On each side of a toy robot, a crank gear swings an arm. It needs a fixed axle that a child can push in and pull out.

From the body's outer face inward, the socket measures 4.6 mm across for 3.8 mm, with ribs that grip a 4.5 mm pin; then 3.1 mm across for 3 mm; then it is open. Outward, the gear has a 4.7 mm bore from 0.2 to 3.2 mm, a 3.2 mm bore to 5.2 mm, and a 4 mm recess up to its face at 6.5 mm. The arm sweeps past at 8.8 mm.

The gear turns at 77 rpm, dry. Its teeth push with 2.2 N at 3.7 mm. If someone holds the arm, allow 10 N at 11.4 mm. We need 200,000 yearly.

A held arm is the hard case: 10 x 11.4 + 2.2 x 3.7 = 122 N·mm at the body's face. On a 4.5 mm section that is 14 MPa, comfortable for acetal. At 3 mm it would be 46 MPa, too close to yield. So the full 4.5 mm runs from the bottom of the socket's wide part to 3 mm outside, and the gear bears on that.

Beyond it, a 3 mm neck with a split, barbed tip keeps the gear on. A held arm also tilts the gear onto this neck, which needs a test. The barbs catch in the gear's recess and end flush with its face, 2.3 mm clear of the arm. The neck leaves 0.1 mm behind the barbs, beside the gear's own play.

The inner end is a 3 mm snap as well, 3 mm long to its barbs. Acetal prongs flex without breaking, and the 45 degree barbs let the axle out again.

The model, in build123d:

```python
"""Axle. z = 0 is its shoulder at the bottom of the socket's wide part, 3.8 mm inside the body's outer face, and z points into the body. Values named _X are measured from the body's middle."""

from build123d import *

ON_BASE = (Align.CENTER, Align.CENTER, Align.MIN)
UNDER_TOP = (Align.CENTER, Align.CENTER, Align.MAX)
PEG_D = 3.0
FIT = 0.1  # clearance of a peg in its seat
PLAY = 0.2  # clearance of a running bore
SEAT_D = PEG_D + FIT
BARB, BARB_W = 0.3, 0.6  # height, and width as a share of the pin; on its way in a prong is strained about 3%
BARB_L, SLIT_L, SLIT_W = 1.2, 4.2, 0.9
LEAD_IN = 0.3
BODY_W = 26
FLANK_X = BODY_W / 2
AXLE_SEAT_L = 3.8
AXLE_NECK_L = 3
GEAR_OUT_X = 19.5
AXLE_D, AXLE_STEP_X, AXLE_SHOULDER_X = 4.5, 16, FLANK_X - AXLE_SEAT_L


def turned(points):
    """A section in the XZ plane through (radius, z) points, to revolve about z."""
    with BuildSketch(Plane.XZ) as section:
        with BuildLine():
            Polyline(*points, close=True)
        make_face()
    return section.sketch


def slit(tip_z, length, width=SLIT_W):
    """The room between the prongs of a peg that ends at tip_z; it is open along x."""
    with BuildPart() as room:
        with BuildSketch(Plane.YZ), Locations((0, tip_z)):
            RectangleRounded(width, 2 * length, 0.3)
        extrude(amount=AXLE_D, both=True)
    return room.part


def snap_end(neck_l, d=PEG_D, hole_d=SEAT_D):
    """A peg on z = 0 for a hole neck_l long. Its barbs point along y; they are narrow and oval, so that the hole closes the prongs squarely."""
    crest_r, tip_z = hole_d / 2 + BARB, neck_l + BARB_L
    ramp = crest_r + 0.04 - d / 2
    with BuildPart() as end:
        revolve(turned([(0, neck_l - 0.1), (d / 2 - 0.1, neck_l - 0.1), (d / 2 + ramp, neck_l + ramp), (d / 2 - 0.1, tip_z), (0, tip_z)]), Axis.Z)
        with BuildSketch():
            SlotOverall(2 * crest_r, d + 0.1, rotation=90)
            Rectangle(BARB_W * d, 3 * crest_r, mode=Mode.INTERSECT)
        extrude(amount=tip_z, mode=Mode.INTERSECT)
        add(plain_peg(tip_z, d))
    return end.part


def plain_peg(length, d=PEG_D):
    with BuildPart() as peg:
        Cylinder(d / 2, length, align=ON_BASE)
        chamfer(peg.edges().sort_by(Axis.Z)[-1], LEAD_IN)
    return peg.part


def snap_pin(steps, neck_l, d=PEG_D, hole_d=SEAT_D, slit_l=SLIT_L):
    """A pin whose shoulder is z = 0: its snap end points up, and (diameter, length) steps go down from it."""
    with BuildPart() as pin:
        z = 0
        for step_d, length in steps:
            with Locations((0, 0, z)):
                Cylinder(step_d / 2, length, align=UNDER_TOP)
            z -= length
        fillet(pin.edges().sort_by(Axis.Z)[0], 0.3)
        add(snap_end(neck_l, d, hole_d))
        add(slit(neck_l + BARB_L, slit_l), mode=Mode.SUBTRACT)
    return pin.part


steps = [(AXLE_D, AXLE_STEP_X - AXLE_SHOULDER_X)]
neck_l = GEAR_OUT_X - BARB_L - AXLE_STEP_X
d = PEG_D

with BuildPart() as pin:
    add(snap_pin(steps, AXLE_NECK_L))
    with Locations(Location((0, 0, -sum(length for _, length in steps)), (0, 180, 0))):
        add(snap_end(neck_l, d, d + PLAY))
        add(slit(neck_l + BARB_L, SLIT_L), mode=Mode.SUBTRACT)

result = pin.part
```
